- Grips one end of a toothed belt under a slide's carriage and takes the end-stop blows at both ends of travel.
- Datum: the flat underside of an upper jaw, 21 × 26; x along the travel; mm.
- Four M3 screws come down at (±7, ±9.5), reaching 4.3 below the datum. A channel in the jaw is 17 wide and 2.3 deep.
- Belt: 3 mm pitch, 15 wide, teeth down. To load it, this part hangs 1.8 lower.
- Rubber stops, 18 wide and 6 high, lie on a floor at z −11.8. They must be met at x 8.5 in one direction and x 14.5 in the other, with up to 750 N, and mustn't buckle upward.
- Room: 28 wide, but 24 below z −7; a neighbour at x 36.
- Belt pull up to 103 N.
- 800 a year.

Belt grip and stop are one milled piece of 6061-T6, so a blow goes straight to the carriage's screws and not through the belt.

Seven ribs, 1 mm wide and 1.3 mm high, stand between the belt's teeth; 103 N shared by seven is 15 N each. The plate under them is 4.7 mm thick, for the M3 threads.

A nose on the underside, 6 mm long and 20 mm wide, meets both stops with its two faces. It is 5.3 mm deep, so it just reaches the floor when the clamp hangs 1.8 mm low. With 750 N acting 3.2 mm from its root, bending is 2,400 / 120 mm³ = 20 MPa.

The clamp is 44 mm long, so it reaches 19 mm over the rubber on either side of the nose. With 1.1 mm of gap, it keeps a squeezed stop from rising. The tail has no threads and is only 3 mm thick.

The model, in build123d:

```python
"""Fixed clamp. The nose in the middle of its underside meets both buffers; body and tail roof them, so that they can't buckle.
The origin is the middle of the nose's root: 11.5 mm along x from the upper jaw's middle and 4.7 mm below its underside.
WEB_Z, AXIS_Z and CLAMP_Z are heights in the whole slide; FIXED_X and NOSE_X are from the middle of its carriage."""

import math
from build123d import *

M3 = 3
BLOCK_R = 1
WEB_Z = 29  # floor of the belt trough
AXIS_Z = 31
PITCH, TEETH, BELT_W = 3, 24, 15  # pitch and tooth count
BELT_LAND = 0.38
PITCH_R = TEETH * PITCH / (2 * math.pi)
GROOVE_W, GROOVE_DEEP = 2, 1.3
FIXED_X, FIXED_SCREWS = -24, [(x, y) for x in (-7, 7) for y in (-9.5, 9.5)]
FIXED_RIBS = 7
CLAMP_W = 26
CLAMP_T = 6
NOSE_X, NOSE_L, NOSE_W, JAW_DROP = -12.5, 6, 20, 1.8  # the stop nose under the fixed clamp; how far the clamps are let down to take the belt
TAIL_X, TAIL_T = 5, 3  # the fixed clamp is thinner beyond its nose
CLAMP_Z = round(AXIS_Z + PITCH_R - BELT_LAND, 1) - CLAMP_T
NOSE_H = round(CLAMP_Z - WEB_Z - JAW_DROP, 1)
FIXED_L = 2 * (NOSE_X - FIXED_X) + FIXED_RIBS * PITCH


def belt_ribs(count):
    """On top of a clamp; they stand between the belt's teeth (HTD 3M)."""
    with BuildPart() as ribs:
        with BuildSketch(Plane.XY.offset(CLAMP_T - GROOVE_DEEP)):
            with GridLocations(PITCH, 0, count, 1):
                Rectangle(PITCH - GROOVE_W, BELT_W)
        extrude(amount=GROOVE_DEEP)
    return ribs.part


with BuildPart() as clamp:
    with BuildSketch():
        RectangleRounded(FIXED_L, CLAMP_W, BLOCK_R)
    extrude(amount=CLAMP_T - GROOVE_DEEP)
    with Locations((TAIL_X, 0, TAIL_T)):
        Box(FIXED_L, CLAMP_W, CLAMP_T, align=(Align.MIN, Align.CENTER, Align.MIN), mode=Mode.SUBTRACT)
    with BuildSketch():
        RectangleRounded(NOSE_L, NOSE_W, BLOCK_R)
    extrude(amount=-NOSE_H)
    with Locations((FIXED_X - NOSE_X, 0)):
        add(belt_ribs(FIXED_RIBS))
        with Locations(*FIXED_SCREWS):
            Hole(M3 / 2)

result = clamp.part
```
